Three motor phases change from winding wire to supply cable in a closed box on the motor's side. This part is the box's body. Datum: middle stud's axis on the box's back; x across, y up, z outward.

- Motor flat: 68 mm wide, M4 threads at (±12, -13) and (±30, 60), a gasket between, 0.85 mm thick when squeezed.
- Winding leads come through collars of Ø21 at (±17, 51).
- Studs: M8 x 25 hexagon bolts at x = -24, 0, 24, heads 13 across and 5.3 high. Washers, nuts and two lugs on each stack up 18.4 mm.
- Glands in the top: three M16 x 1.5 over the studs at z = 21, one M8 x 1.25 at x = -12, z = 8.
- A flat gasketed lid closes the front.
- 16 V AC, 120 A, 300 A for 10 s; the motor may reach 100 °C.
- Dust and splashes. 400 a year.

Hot studs on a hot motor rule out a plastic that softens, and 400 a year doesn't pay for a mould. So the box is milled from phenolic laminate, which insulates and stays hard.

It measures 86 x 94 x 32 mm. The depth comes from the studs: their tips end at 30.6 mm, 1.4 short of the block's front face. They stand on a plinth 10 mm thick, while the floor above it drops to 5 mm to make room for the leads. Slots 13.2 mm wide in the back hold the bolt heads by their flats, so one spanner is enough.

Two openings of 32 x 22 mm pass the lead collars. The side walls are 5 mm and the end walls 6 mm, which gives the M16 glands four threads. The pocket's corners have a radius of 8 mm. That leaves 2 mm of wall round each M4 lid thread, so the lid needs no bosses.

CAD program (build123d, mm):

```python
"""Terminal block. Its origin is the brief's datum.

BLOCK_Z, STUD_Z, WINDOW_Z and the second numbers in BLOCK_SCREWS are heights over the ground; less STUD_Z, they give y.
"""

from collections import namedtuple
from build123d import *

Gland = namedtuple("Gland", "thread pitch length flats height")
PITCH = {3: 0.5, 4: 0.7, 5: 0.8, 6: 1, 8: 1.25, 10: 1.5, 12: 1.75}
CLEAR = {3: 3.4, 4: 4.5, 5: 5.5, 6: 6.6, 8: 9, 10: 11, 12: 13}
BLOCK_W, BLOCK_T, BLOCK_Z, BLOCK_WALLS, BLOCK_FLOOR, BLOCK_CORNER = 86, 32, (405, 499), (5, 6), 5, 8
STUD_Z = 429
STUD_X = [-24, 0, 24]
PLINTH_T, PLINTH_END, HEAD_SLOT, HEAD_SINK = 10, 13, (21, 13.2), 5.6
WINDOW_X = [-17, 17]
WINDOW_Z = 480
LEAD_WAY = (32, 22)
BLOCK_SCREWS = [(side * x, z) for x, z in ((12, 416), (30, 489)) for side in (-1, 1)]
TERMINAL_LID_INSET, TERMINAL_LID_TAP = 5, 11
PHASE_GLAND, PHASE_GLAND_Z, LEAD_GLAND, LEAD_X, LEAD_Z = Gland(16, 1.5, 8, 19, 22), 21, Gland(8, 1.25, 6, 11, 14), 12, 8


def at_height(spots, z):
    return [(x, y, z) for x, y in spots]


def sink(d, depth):
    """A blind hole, down from each place."""
    Cylinder(d / 2, depth, align=(Align.CENTER, Align.CENTER, Align.MAX), mode=Mode.SUBTRACT)


def tapped(d, depth, pitch=None):
    """A blind thread, drilled three pitches deeper."""
    pitch = pitch or PITCH[d]
    sink(d, depth)
    sink(d - pitch, depth + 3 * pitch)


BLOCK_L, BLOCK_Y, BLOCK_TOP = BLOCK_Z[1] - BLOCK_Z[0], sum(BLOCK_Z) / 2 - STUD_Z, BLOCK_Z[1] - STUD_Z
STUD_HOLE, BLOCK_SINK_D, GLAND_HOLE_L = 8.2, 8, 10
BLOCK_SPOTS = [(x, z - STUD_Z) for x, z in BLOCK_SCREWS]
TERMINAL_LID_SPOTS = [(i * (BLOCK_W / 2 - TERMINAL_LID_INSET), BLOCK_Y + k * (BLOCK_L / 2 - TERMINAL_LID_INSET)) for k in (-1, 1) for i in (-1, 1)]
PHASE_HOLES = [Plane((x, BLOCK_TOP, PHASE_GLAND_Z), x_dir=(0, 0, 1), z_dir=(0, 1, 0)) for x in STUD_X]
LEAD_HOLE = Plane((-LEAD_X, BLOCK_TOP, LEAD_Z), x_dir=(1, 0, 0), z_dir=(0, 1, 0))


def block_pocket(z):
    """The room of the terminals: the whole of it on the plinth, and its upper part on the floor."""
    side, end = BLOCK_WALLS
    low, high = (BLOCK_TOP - BLOCK_L + end if z > BLOCK_FLOOR else PLINTH_END), BLOCK_TOP - end
    with BuildSketch(Plane.XY.offset(z)) as pocket:
        with Locations((0, (low + high) / 2)):
            RectangleRounded(BLOCK_W - 2 * side, high - low, BLOCK_CORNER)
    return pocket.sketch


def lead_ways():
    """The openings for the two lead collars."""
    length, width = LEAD_WAY
    with BuildSketch() as ways:
        with Locations(*[(x, WINDOW_Z - STUD_Z - (length - width) / 2) for x in WINDOW_X]):
            SlotOverall(length, width, rotation=90)
    return ways.sketch


def head_slots():
    with BuildSketch(Plane.XY.offset(HEAD_SINK)) as slots:
        with Locations(*[(x, 0) for x in STUD_X]):
            SlotOverall(*HEAD_SLOT, rotation=90)
    return slots.sketch


with BuildPart() as block:
    with Locations((0, BLOCK_Y)):
        Box(BLOCK_W, BLOCK_L, BLOCK_T, align=(Align.CENTER, Align.CENTER, Align.MIN))
    for z in (PLINTH_T, BLOCK_FLOOR):
        extrude(block_pocket(z), BLOCK_T, mode=Mode.SUBTRACT)
    extrude(lead_ways(), BLOCK_FLOOR, mode=Mode.SUBTRACT)
    extrude(head_slots(), -HEAD_SINK, mode=Mode.SUBTRACT)
    with Locations(*[(x, 0) for x in STUD_X]):
        Hole(STUD_HOLE / 2)
    with Locations(*at_height(BLOCK_SPOTS, PLINTH_T)):
        CounterBoreHole(CLEAR[4] / 2, BLOCK_SINK_D / 2, PLINTH_T - BLOCK_FLOOR, PLINTH_T)
    with Locations(*at_height(TERMINAL_LID_SPOTS, BLOCK_T)):
        tapped(4, TERMINAL_LID_TAP)
    with Locations(*PHASE_HOLES):
        sink(PHASE_GLAND.thread, GLAND_HOLE_L)
    with Locations(LEAD_HOLE):
        sink(LEAD_GLAND.thread, GLAND_HOLE_L)

result = block.part
```
